This is the rear wall of a mixer's washable hood. Positions are x along the machine and z up, in mm, from the floor under the bowl's axis.

- It spans x -685 to 1605, and z 240 to 1975, where it is butt-welded to the top's folded edge. Below z 1310 it starts at x -542.
- Two removable covers, 790 x 700, at (53, 605) and (1013, 605). M6 screws at 0 and ±297 across, ±330 up; and at ±380 across, 0 and ±246 up.
- A cover 390 x 560 at (-405, 1640). M6 at ±180 across, 0 and ±200 up; and at 0 across, ±260 up.
- A fan at (1013, 1660): ring 356, M6 on a 390 square.
- Water sockets of 42 diameter, welded in at (-650, 1480) and (-635, 1720).
- Five M8 screws at x -507, z 340 to 1260.
- Covers seal on thin foam. 12 a year.

The wall is one flat sheet of brushed 304, 3 mm thick, laser-cut with all its openings. It needs no bend, since the top's folded edge comes down to meet it.

The openings are 38 mm smaller than their covers on every side: 714 x 624 for the large ones, 314 x 484 for the small one, with 30 mm corners. That leaves a band for the foam and for the screws.

An M6 thread cut in 3 mm of sheet has only three turns. I drill 9 mm holes for blind rivet nuts instead and countersink them to 12 mm, so that their heads lie flush under the foam. The M8 screws pass through 9 mm holes.

The fan's bore is 360, 2 mm clear all round. The socket holes are 42.2, close enough to weld. The inner corner of the step has a 20 mm radius.

The part in build123d (millimetres):

```python
"""Rear skin."""

from math import radians, tan
from build123d import *

CLEAR = {4: 4.5, 5: 5.5, 6: 6.6, 8: 9, 10: 11, 12: 13.5, 16: 17.5, 20: 22}  # clearance holes
RIVET_NUT = {5: 7, 6: 9, 8: 11, 10: 13}
RIVET_HEAD = 1.5
SKIN = 3
STEP_R = 20
X_NOSE, X_END, X_FAR, HALF = -685, -542, 1605, 790
Z_SKIRT = 240
Z_NOSE = 1310
Z_SEAM = 1975
PANEL_W = 790
PANEL_H = 700
PANEL_Z = 605
PANEL_X = (53, 1013)
PANEL_LAP, PANEL_EDGE, PANEL_PITCH = 38, (15, 20), (297, 246)
EDGE_SCREW_X, EDGE_SCREW_Z = -507, [340 + 230 * k for k in range(5)]
HOOD_FAN_AT = (1013, 1660)
HOOD_FAN_SCREWS = 390
HOOD_FAN_RING = (356, 100)
WATER_HATCH_AT = (-405, 1640)
WATER_HATCH_SIZE = (390, 560)
WATER_HATCH_PITCH = 200
Z_FLOOR = 1370
NOZZLES = ((140, 110), (137, 350))
NOZZLE_D = 42
WATER_AT = [(x, Z_FLOOR + z) for x, (_, z) in zip((-650, -635), NOZZLES)]  # x and z on the rear wall
UP = (Align.CENTER, Align.CENTER, Align.MIN)
DOWN = (Align.CENTER, Align.CENTER, Align.MAX)


def on(point, normal, across=None):
    """A place whose z is the normal."""
    return Plane(origin=point, x_dir=across, z_dir=normal).location


FLIP = Rot(180, 0, 0)


def corners(w, h, z=0):
    return [Pos(x * w / 2, y * h / 2, z) for x in (-1, 1) for y in (-1, 1)]


def rounded(w, h, r, at=Pos(), wall=0):
    """A rectangle with round corners; with a wall, a hollow section."""
    with BuildSketch(Plane(at)) as sketch:
        RectangleRounded(w, h, r)
        if wall:
            RectangleRounded(w - 2 * wall, h - 2 * wall, r - wall, mode=Mode.SUBTRACT)
    return sketch.sketch


def drill(places, d, depth):
    """Holes that run into the piece against each place's z."""
    with Locations(*places):
        Cylinder(d / 2, depth, align=DOWN, mode=Mode.SUBTRACT)


def sink(places, d, angle):
    """Cones of that mouth and point angle, against each place's z: countersinks for the rivet nuts' heads."""
    with Locations(*[place * FLIP for place in places]):
        Cone(d / 2, 0, d / 2 / tan(radians(angle / 2)), align=UP, mode=Mode.SUBTRACT)


def rivet_nut_holes(places, d, wall):
    drill(places, RIVET_NUT[d], wall)
    sink(places, RIVET_NUT[d] + 2 * RIVET_HEAD, 90)


def block(x, y, z, mode=Mode.ADD):
    """A box between the limits x, y and z."""
    with Locations((sum(x) / 2, sum(y) / 2, sum(z) / 2)):
        Box(abs(x[1] - x[0]), abs(y[1] - y[0]), abs(z[1] - z[0]), mode=mode)


def front(x, z, out=0):
    return on((x, -HALF - out, z), (0, -1, 0), (1, 0, 0))


def rear(x, z, out=0):
    return on((x, HALF + out, z), (0, 1, 0), (-1, 0, 0))


PANELS = [side(x, PANEL_Z) for side in (front, rear) for x in PANEL_X]
PANEL_HOLES = [Pos(k * PANEL_PITCH[0], s * (PANEL_H / 2 - PANEL_EDGE[1])) for s in (-1, 1) for k in (-1, 0, 1)] + [Pos(s * (PANEL_W / 2 - PANEL_EDGE[0]), k * PANEL_PITCH[1]) for s in (-1, 1) for k in (-1, 0, 1)]
WATER_HATCH, HOOD_FAN = rear(*WATER_HATCH_AT), rear(*HOOD_FAN_AT)
WATER_OPENING = (*[side - 2 * PANEL_LAP for side in WATER_HATCH_SIZE], 30)
WATER_HATCH_HOLES = [Pos(s * (WATER_HATCH_SIZE[0] / 2 - PANEL_EDGE[0]), k * WATER_HATCH_PITCH) for s in (-1, 1) for k in (-1, 0, 1)] + [Pos(0, s * (WATER_HATCH_SIZE[1] / 2 - PANEL_EDGE[1])) for s in (-1, 1)]
WATER_HOLES, HOOD_FAN_HOLES = [WATER_HATCH * hole for hole in WATER_HATCH_HOLES], [HOOD_FAN * hole for hole in corners(HOOD_FAN_SCREWS, HOOD_FAN_SCREWS)]
EDGE_HOLES = [side(EDGE_SCREW_X, z) for side in (front, rear) for z in EDGE_SCREW_Z]


def side_wall_cuts(panels, edge_holes):
    """The step under the overhang, the access openings and the screw holes of a long wall."""
    with BuildSketch(Plane.XZ) as step:
        Polygon((X_NOSE - 10, 0), (X_END, 0), (X_END, Z_NOSE), (X_NOSE - 10, Z_NOSE), align=None)
        fillet(step.vertices().sort_by_distance((X_END, Z_NOSE))[0], STEP_R)
    extrude(step.sketch, HALF, both=True, mode=Mode.SUBTRACT)
    for panel in panels:
        extrude(rounded(PANEL_W - 2 * PANEL_LAP, PANEL_H - 2 * PANEL_LAP, 30, panel), -SKIN, mode=Mode.SUBTRACT)
        rivet_nut_holes([panel * hole for hole in PANEL_HOLES], 6, SKIN)
    drill(edge_holes, CLEAR[8], SKIN)


with BuildPart() as skin:
    block((X_NOSE, X_FAR), (HALF - SKIN, HALF), (Z_SKIRT, Z_SEAM))
    side_wall_cuts(PANELS[2:], EDGE_HOLES[5:])
    drill([rear(*at) for at in WATER_AT], NOZZLE_D + 0.2, SKIN)
    extrude(rounded(*WATER_OPENING, WATER_HATCH), -SKIN, mode=Mode.SUBTRACT)
    drill([HOOD_FAN], HOOD_FAN_RING[0] + 4, SKIN)
    rivet_nut_holes(WATER_HOLES + HOOD_FAN_HOLES, 6, SKIN)

result = skin.part
```
